Each corner of a balance's base hangs on a plate, and a levelling wheel pushes that plate up from below. Please design the plate; we use 12,000 a year.

Measure from the wheel's axis. The plastic wheel bears on the plate with a flat land 15 mm across. Two pillars of the base, 7 mm thick with M3 threads, end level with that land. They stand 21.5 mm from the axis and 45° apart; at the left corners their places are mirrored. The screw in the wheel has a hexagon head, 11.5 mm over its corners, which must sink onto the land. On the side away from the pillars the housing's wall begins 10 mm from the axis.

The balance weighs 7 kg and may be pushed down with 40 N while it rocks on two corners: 54 N each. A spring washer under the wheel adds 7 N. Indoors, dry.

Both pillars stand on one side of the wheel, so this plate is a short cantilever. It is cut flat on the laser from 2 mm galvanised sheet, which needs no further coating indoors.

The push of 61 N acts 19.9 mm from the line of the screws. There the plate is 23.1 mm wide less two 3.4 mm holes, 16.3 mm in all. That gives 6 x 61 x 19.9 / (16.3 x 2²) = 112 MPa, against a tensile strength of at least 270 MPa.

The bore of 12.4 mm lets the screw's head through with about 0.4 mm to spare all round. It leaves a ring of 56 mm² on the 15 mm land, so the plastic sees only 61 / 56 = 1.1 MPa. The free end is rounded to a 9 mm radius: it covers the land by 1.5 mm and stays 1 mm off the wall.

The outline is symmetrical, so one plate serves left and right corners.

CAD program (CadQuery, mm):

```python
"""Thrust plate."""

from math import cos, radians, sin
import cadquery as cq

CLEAR = 3.4
THRUST_T = 2
THRUST_REACH = 21.5
THRUST_TURN = 22.5
SIDES = (1, -1)


def polar(r, angle, about=(0, 0)):
    return about[0] + r * cos(radians(angle)), about[1] + r * sin(radians(angle))


THRUST_HOLES = [polar(THRUST_REACH, 180 + s * THRUST_TURN) for s in SIDES]

x, y = THRUST_HOLES[1]
result = (
    cq.Workplane("XY")
    .moveTo(x - 3.5, -y - 3.8)
    .lineTo(0, -9)
    .threePointArc((9, 0), (0, 9))
    .lineTo(x - 3.5, y + 3.8)
    .close()
    .extrude(THRUST_T)
    .edges("|Z and <X")
    .fillet(3.5)
    .faces(">Z")
    .workplane(origin=(0, 0, 0))
    .hole(12.4)
    .pushPoints(THRUST_HOLES)
    .hole(CLEAR)
)
```
